Two of these clamp a carton under a pneumatic gripper, one from each side. The datum is the underside of the gripper's jaw.

The jaw is 18 × 18 mm with two M3 threads 10 mm apart, side by side. With the carton held, they lie 32 mm inward of its side face. The carton's top is 9 mm below the datum and its side is 55 mm high. Each jaw pushes with 48 N. It opens 3 mm from the carton and can close 2 mm past that face.

Suction cups stand on both sides and leave a way 42 mm wide. The magazine leaves a gap 45 mm wide and 10 mm deep beside the carton. The card must not be marked. With two per gripper, we need 4,000 a year.

An angle bent once from 3 mm 5052 sheet is enough. This alloy bends without cracking, and laser cutting needs no tool. Powder coating covers the edges that touch the card, but it runs thin on a sharp edge and alone would not keep the card from being marked. So the leg's edges, and the arm's long ones with them, are rounded to 0.5 mm after cutting, before the coat goes on. The flat that presses on the card is then 35 mm wide and 24.5 mm high.

The width is 36 mm, which passes between the cups with 3 mm on each side and spreads the push over the carton. The leg hangs 34 mm down and so covers 25 mm of the carton's side. Open, the leg's outer face is 6 mm from the carton, inside the 10 mm gap.

With all 48 N at the tip, the bending moment is 48 × 32.5 = 1,560 Nmm. Across the two 3.4 mm screw holes the section is weakest, and the stress there is 1,560 / 43.8 = 36 MPa, far below yield. The tip gives by about 0.3 mm. The inner bend radius is 3 mm, equal to the sheet's thickness.

The part in build123d (millimetres):

```python
"""Finger."""

from build123d import *

CLEARANCE = {2: 2.4, 2.5: 2.9, 3: 3.4, 4: 4.5, 6: 6.6}
JAW = (18, 18, 5)
JAW_AT = 27
JAW_SCREWS = 10
FINGER_W, FINGER_T, FINGER_DROP, FINGER_BEND = 36, 3, 34, 3
FINGER_EDGE = 0.5  # the round on the edges, so that the coat stays thick there and the card isn't marked
BOX = (140, 118, 55)
Z = Vector(0, 0, 1)
UP = (Align.CENTER, Align.CENTER, Align.MIN)


def holes(places, d, deep, way=-Z):
    """Holes that start at these places and run along way."""
    with Locations([Plane(p, z_dir=way) for p in places]):
        Cylinder(d / 2, deep, align=UP, mode=Mode.SUBTRACT)


FINGER_ARM = BOX[1] / 2 - JAW_AT + JAW[1] / 2  # from the face that grips back to the end on the jaw

with BuildPart() as finger:  # the origin is the corner between the face that grips and the face on the jaw
    with BuildSketch(Plane.YZ) as side:
        Polygon((-FINGER_ARM, 0), (-FINGER_ARM, -FINGER_T), (0, -FINGER_T), (0, -FINGER_DROP), (FINGER_T, -FINGER_DROP), (FINGER_T, 0), align=None)
        fillet(side.vertices().sort_by_distance((0, -FINGER_T, 0))[0], FINGER_BEND)
        fillet(side.vertices().sort_by_distance((FINGER_T, 0, 0))[0], FINGER_BEND + FINGER_T)
    extrude(amount=FINGER_W / 2, both=True)
    holes([(x, JAW_AT - BOX[1] / 2, 0) for x in (-JAW_SCREWS / 2, JAW_SCREWS / 2)], CLEARANCE[3], FINGER_T)
    fillet(finger.edges().sort_by(Axis.Z)[:8], FINGER_EDGE)  # four round the leg's tip, and four up the leg that run on round the bend and along the arm

result = finger.part
```
